Behind the turret of a welding robot hangs a wire spool, about 18 kg with hub and guard, and this arm carries it from a flat seat with four M8 threads, 34 mm apart along the arm and 36 mm across. The spool's axle stands on the seat's own plane, 242 mm from the seat's centre, with four M6 screws on a 48 mm circle, and the load's centre is 69 mm off that plane; a wire bracket and a hose guide need three M6 holes 431 mm out, on the centre line and 22 mm either side. On the end away from the spool, the flange of a conduit gland stands on the turret level with the arm, from 33 mm beyond the seat's centre. The turret jolts the spool sideways at up to 12 m/s² when it runs into its stop, the robot's arm swings past 60 mm away on the side opposite the spool, and we need 300 a year.

Seat, axle and bracket all lie on one plane, which suits a flat web: 4 mm S235, laser-cut with all its holes, so no drilling follows.

A flat strip would whip sideways. Folding up a flange along each edge makes a channel 84 mm wide and 26 mm high, and raises the stiffness across the web from about 450 to 27,000 mm⁴, sixty times. The sideways jolt is then harmless: 18 kg × 12 m/s² × 242 mm = 52 N m, or about 38 MPa at the flange edges.

The flanges point away from the spool. That leaves the other face clear for seat and axle, and 26 mm is well inside the 60 mm to the passing arm. The web runs 30 mm past the seat's centre at one end, 3 mm short of the gland, and 16 mm past the last holes at the other. A chamfer mill breaks the edges, since hoses and hands touch them.

The model, in OpenSCAD:

```openscad
// Spool arm.

$fn = 96;
eps = 0.01;

CLEARANCE = [[3, 3.4], [4, 4.5], [5, 5.5], [6, 6.6], [8, 9], [10, 11], [12, 13.5]];

function bolt_circle(d, count, start = 0) =
    [for (k = [0 : count - 1]) let (angle = start + 360 * k / count) d / 2 * [cos(angle), sin(angle)]];

function corners(a, b) = [for (s = [[1, 1], [-1, 1], [-1, -1], [1, -1]]) [s.x * a / 2, s.y * b / 2]];

SPOOL_ROOT = [-86, 471];
SPOOL_AT = [-292, 598];
SPOOL_SCREWS = corners(34, 36);

SPOOL_ARM_HALF = 42;
SPOOL_ARM_SHEET = 4;
SPOOL_ARM_FLANGE = 26;
SPOOL_SPAN = norm(SPOOL_AT - SPOOL_ROOT);
SPOOL_ARM_ENDS = [-30, SPOOL_SPAN + 205];
AXLE_SCREWS = bolt_circle(48, 4, 45);
LINER_SCREWS = [[189, -22], [189, 22]];
GUIDE_AT = [189, 0];
LINER_NUTS = concat(LINER_SCREWS, [GUIDE_AT]);

module screw_holes(d, at) {
    for (p = at)
        translate(p)
            circle(d = lookup(d, CLEARANCE));
}

// A block with round lower corners.
module trough(half, low, high, r) {
    hull() {
        for (side = [-1, 1])
            translate([side * (half - r), low + r])
                circle(r);
        translate([-half, low + r])
            square([2 * half, high - low - r]);
    }
}

// The section of the sheet; bends have an inner radius of one thickness.
module bent(half, flange, thick) {
    difference() {
        trough(half, 0, flange, 2 * thick);
        trough(half - thick, thick, flange + eps, thick);
    }
}

module spool_arm_holes() {
    screw_holes(8, SPOOL_SCREWS);
    translate([SPOOL_SPAN, 0])
        screw_holes(6, concat(AXLE_SCREWS, LINER_NUTS));
}

difference() {
    translate([SPOOL_ARM_ENDS[0], 0, 0])
        rotate([90, 0, 90])
            linear_extrude(SPOOL_ARM_ENDS[1] - SPOOL_ARM_ENDS[0])
                bent(SPOOL_ARM_HALF, SPOOL_ARM_FLANGE, SPOOL_ARM_SHEET);
    translate([0, 0, -eps])
        linear_extrude(SPOOL_ARM_SHEET + 2 * eps)
            spool_arm_holes();
}
```
